- End hook of a 2-tonne cable puller; the same hook is used at the anchor and at the load.
- Load 19.6 kN, pulling only.
- Datum: centre of the eye, x along the pull.
- The eye hangs in a jaw 11 mm wide, on an 8.5 mm pin at one end of the tool and a 10 mm pin at the other. On the 8.5 mm pin, a neighbour stands 15 mm from the pin's centre, opposite the pull.
- Takes slings and shackles up to 16 mm thick, past an open latch.
- The latch turns on a 4 mm rivet at (24, −10), is 12 mm wide inside and reaches 35 mm from the rivet. Closed, it rests against the inside of the hook's tip; it opens 44 degrees inward.
- The latch's spring has a coil each side of the rivet's support, 4.1 mm apart.
- Mud, salt, knocks. 200,000 a year.

A hook bends hardest at its back, and a forging can put the steel there. I drop forge it in 42CrMo4, lying flat with 7 degrees of draft, then coin the lug, drill, harden and temper it.

The back is about 22 mm deep and 22 mm thick, and its middle stands some 25 mm off the line of pull. Taken as a straight 22 mm round bar, it sees about 510 MPa; the curve adds to that on the inside, so the steel must be hardened. From there the section tapers to a slim tip, which leaves 19 mm past the open latch.

A 16 mm shackle goes in there, but a latch that reaches 35 mm can't shut behind it. The latch's end swings 35.5 mm from the rivet, and the far side of the bowl is 46.3 mm from it, so only about 11 mm passes between them: 5 mm too little. I therefore ask the latch's designer for a latch that reaches 28 mm from the rivet; the hook takes a 16 mm shackle only with that one, and needs no change for it. The latch's end then swings at 28.6 mm, which lets 17 mm pass. It shuts about 9 degrees further out, where it still rests against the inside of the tip and laps it by nearly 3 mm.

The eye is 31 mm across and 10 mm thick, so it swings freely in the 11 mm jaw. Its 13 mm hole suits both pins. Under load it also lets the eye shift away from the neighbour behind it. The direct stress beside the hole is about 120 MPa. A 4 mm lug carries the latch's rivet and fits between the spring's coils. They leave it only 0.1 mm, less than a forging's thickness varies, so it is coined to between 3.8 and 4 mm.

The model, in CadQuery:

```python
"""Hook."""

import cadquery as cq
from math import radians, tan

EYE_T = 10
EYE_D, EYE_HOLE, HOOK_DRAFT = 31, 13, 7
HOOK_ROWS = [(10, -6, 10, 8, 4.5), (19, -5.5, 17, 8, 5), (28, -5.5, 23, 11, 5.3), (35, -2, 28.5, 18, 6), (40, 4.5, 35, 26, 7.5), (45.5, 10.5, 43.5, 33, 9.5),
             (52, 13.6, 54, 35.5, 11), (59, 13, 66, 33.5, 11), (64.5, 9.7, 77, 26, 10), (68, 4.5, 84.5, 15.5, 9), (68.5, -1.5, 87.5, 2, 8.3), (67, -7, 85.5, -10.5, 7.5),
             (63.5, -12, 79, -19, 6.5), (59, -16, 70, -24.5, 5.5), (54, -18.8, 61, -27, 4.5), (49.5, -20.8, 53, -28.7, 3.8), (46.5, -22.8, 48.5, -29, 3), (45, -25.5, 45.7, -27.8, 1.2)]
LUG_T = 4
LATCH_AT = (24, -10)
LATCH_HOLE = 4.2
LUG = [(15, -3), (20.5, -14.3), (27.5, -14.3), (33, -3)]


def hook_section(xi, yi, xo, yo, h):
    """Above the parting: a round on the throat's side, a flat, and a round at the back."""
    inner, across, up = cq.Vector(xi, yi, 0), cq.Vector(xo - xi, yo - yi, 0), cq.Vector(0, 0, h)
    lean = across.normalized() * (h * tan(radians(HOOK_DRAFT)))
    outer, a, b = inner + across, inner + across * 0.35 + up, inner + across * 0.7 + up
    return cq.Wire.assembleEdges([
        cq.Edge.makeBezier([inner, inner + (up + lean) * 0.65, a - across * 0.2, a]),
        cq.Edge.makeLine(a, b),
        cq.Edge.makeBezier([b, b + across * 0.17, outer + (up - lean) * 0.7, outer]),
        cq.Edge.makeLine(outer, inner),
    ])


def hook_half():
    """The hook as forged, above its parting."""
    lug = (
        cq.Workplane("XY")
        .placeSketch(cq.Sketch().polygon(LUG + LUG[:1]).vertices("<Y").fillet(4))
        .extrude(LUG_T / 2, taper=HOOK_DRAFT)
        .faces(">Z").edges().fillet(1)
    )
    eye = (
        cq.Workplane("XZ")
        .polyline([(0, 0), (EYE_D / 2, 0), (EYE_D / 2 - EYE_T / 2 * tan(radians(HOOK_DRAFT)), EYE_T / 2), (0, EYE_T / 2)])
        .close()
        .revolve(360, (0, 0, 0), (0, 1, 0))
        .faces(">Z").edges().fillet(4)
    )
    body = cq.Solid.makeLoft([hook_section(*row) for row in HOOK_ROWS])
    return cq.Workplane(obj=body).union(eye).union(lug)


half = hook_half()
holes = (
    cq.Workplane("XY")
    .circle(EYE_HOLE / 2)
    .moveTo(*LATCH_AT).circle(LATCH_HOLE / 2)
    .extrude(EYE_T, both=True)
)

result = half.union(half.mirror("XY")).cut(holes)
```
